The handle of a quarter-turn valve locks against a fixed part on the body; this is that part. Heights are from a flat on the body's rim, radii from the stem's axis.

- Body: 20 mm thick at the flat, which is 35.6 mm long. The 11.85 mm stem rises through its middle.
- Hub: 25.7 mm diameter, from 2.4 to 35 mm high, turning with the stem and keeping this part down.
- Rod: 9.9 mm, crossing the hub at 25 mm. It swings 90° and must be stopped at both ends.
- The rod's 6.6 mm tip reaches out to radius 16.3 mm opposite the knob and must lock at 0, 45 and 90°. Its collar, domed to radius 13 mm, rests on this part.
- An M6 set screw in the hub, at 9 mm, needs a key at 45°.
- The hub goes in from above with its rod fitted.
- Locked torque 16 N m. 2,000 a year.

Screws into the body are avoidable: a notch 20.1 mm wide straddles the 20 mm body, and the hub above stops the part lifting. The ears reach 4.5 mm down, with chamfers to lead them on.

The rest is a cup of 32 mm with a 26 mm bore, to suit hub and collar. Its 3 mm wall holds the tip over about 2.6 mm, short of the tip's rounded end. Locked, the tip pushes with 16 N m / 13.8 mm = 1160 N, or 68 MPa on the edge of the hole.

Three 7 mm lock holes stand 45° apart at 25 mm height, leaving about 3 mm between them at the bore. A fourth, at 9 mm, lets the key in when half open.

The window is open at the top so that the rod can enter with the hub. Its sides stop the rod at both ends, and its root is rounded at 5.5 mm. Window and ears make this a 304 investment casting, with only notch, bore, floor, top end and holes machined.

The model, in FreeCAD:

```python
"""Index bracket."""

import math

import FreeCAD as App
import Part
from FreeCAD import Vector

PLATE_T = 10
EDGE = 0.4
FIT = 0.05
BRACKET_D, BRACKET_BORE_D, BRACKET_H = 32, 26, 35
EAR_H, EAR_FILLET, EAR_CHAMFER, NOTCH_W = 4.5, 1, 1.5, 2 * PLATE_T + 0.1
FOOT_T, FOOT_HOLE_D = 2, 12.1
LOCK_H, KEY_H, LOCK_HOLE_D = 25, 9, 7
TRAVEL = 90
BRACKET_HOLES = ((0, LOCK_H), (TRAVEL / 2, LOCK_H), (TRAVEL, LOCK_H), (TRAVEL / 2, KEY_H))  # three lock holes and the key hole
GUIDE_D = 10
ROD_D = GUIDE_D - 2 * FIT
WINDOW_SIDE, WINDOW_FILLET = ROD_D / 2 + 0.1, 5.5
WINDOW_H = LOCK_H - WINDOW_FILLET


def edges_at(shape, z):
    return [e for e in shape.Edges if abs(e.CenterOfMass.z - z) < 1e-4]


def bracket_blank():
    """Cup with notch and window."""
    # its sides stop the rod at open and shut
    window = Part.makeBox(BRACKET_D, BRACKET_D, BRACKET_H, Vector(-WINDOW_SIDE, -WINDOW_SIDE, WINDOW_H))
    window = window.makeFillet(WINDOW_FILLET, window.Edges)

    blank = Part.makeCylinder(BRACKET_D / 2, EAR_H + BRACKET_H, Vector(0, 0, -EAR_H))
    blank = blank.makeFillet(EAR_FILLET, edges_at(blank, -EAR_H))
    blank = blank.cut(Part.makeCylinder(BRACKET_BORE_D / 2, BRACKET_H, Vector(0, 0, FOOT_T)))
    blank = blank.makeFillet(EDGE, edges_at(blank, FOOT_T))
    blank = blank.makeChamfer(EDGE, edges_at(blank, BRACKET_H))

    # it straddles the body, which is two plates of PLATE_T
    flank = NOTCH_W / 2
    half = [(flank + EAR_CHAMFER, -EAR_H), (flank, EAR_CHAMFER - EAR_H), (flank, 0)]
    outline = half + [(-y, z) for y, z in reversed(half)]
    points = [Vector(-BRACKET_D, y, z) for y, z in outline]
    notch = Part.Face(Part.makePolygon(points + points[:1])).extrude(Vector(2 * BRACKET_D, 0, 0))
    return blank.cut(notch).cut(window)


bracket = bracket_blank()
bracket = bracket.cut(Part.makeCylinder(FOOT_HOLE_D / 2, BRACKET_H, Vector(0, 0, -EAR_H)))
for angle, height in BRACKET_HOLES:
    a = math.radians(angle)
    outward = Vector(-math.sin(a), -math.cos(a), 0)
    bracket = bracket.cut(Part.makeCylinder(LOCK_HOLE_D / 2, BRACKET_D, Vector(0, 0, height), outward))

result = bracket.removeSplitter()
Part.show(result)
```
